- Fitting on the end of a prosthetic hand's pull cable; it can be unscrewed when the cable wears out.
- Cable: stainless wire rope, 1.6 mm, to be fixed permanently.
- Mates with a 4.4 mm round clevis shank that has an M3 thread, 6 mm deep.
- Tool: a 4 mm open spanner, put in on a slant through a small hatch.
- The old fitting comes out through the hatch, and the new cable goes in there, plain end first. The fitting never has to pass the 2.7 mm cable guide.
- Pull: up to 70 N in use, many times a day. Damp and sweat.
- At least 1,000 a year, plus spares with replacement cables.

One piece has to be a screw, a spanner grip and a crimp. Hexagon bar of 4 mm across flats gives the grip without milling. 304 stainless suits the rope and the damp, and is soft enough to swage.

The 7 mm hexagon has a 1.7 mm bore, 6 mm deep, for the 1.6 mm rope. At the flats the wall is 1.15 mm, which closes on the strands when swaged. The last 1 mm stays solid, so the rope cannot reach the thread.

The M3 screw is 5 mm long, for a 6 mm thread, so the hexagon seats on the clevis before the screw bottoms. A relief, 2.3 mm in diameter and 1.2 mm long, lets the thread run out ahead of the hexagon. It is the thinnest place: 70 / 4.2 mm² = 17 MPa. The piece is threaded on the bar, then turned round and drilled.

The model, in CadQuery:

```python
"""Cable end. Its hexagon is swaged on the pull cable, and takes a 4 mm spanner under the hatch. A new cable is fed in there, plain end first."""

import math

import cadquery as cq

M3 = 3
END_THREAD = 5
END_RELIEF = (2.3, 1.2)
CRIMP_HEX, CRIMP_LENGTH, CRIMP_BORE, CRIMP_DEPTH = 4, 7, 1.7, 6


def turned(outside):
    points = [(0, outside[0][1]), *((d / 2, z) for d, z in outside), (0, outside[-1][1])]
    return cq.Workplane("XZ").polyline(points).close().revolve(360, (0, 0), (0, 1))


def start(d, z, edge):
    return [(d - 2 * edge, z), (d, z + edge)]


def groove(d, root, z, width):
    return [(d, z), (root, z), (root, z + width), (d, z + width)]


def hexagon(across_flats, z0, z1):
    across_corners = across_flats / math.cos(math.pi / 6)
    return cq.Workplane("XY").workplane(offset=z0).polygon(6, across_corners).extrude(z1 - z0)


END_SCREW = [*start(M3, -END_THREAD, 0.35), *groove(M3, END_RELIEF[0], -END_RELIEF[1], END_RELIEF[1])[:3]]

end = (
    turned(END_SCREW)
    .union(hexagon(CRIMP_HEX, 0, CRIMP_LENGTH))
    .faces(">Z")
    .workplane(origin=(0, 0, CRIMP_LENGTH))
    .hole(CRIMP_BORE, CRIMP_DEPTH)
)

result = end
```
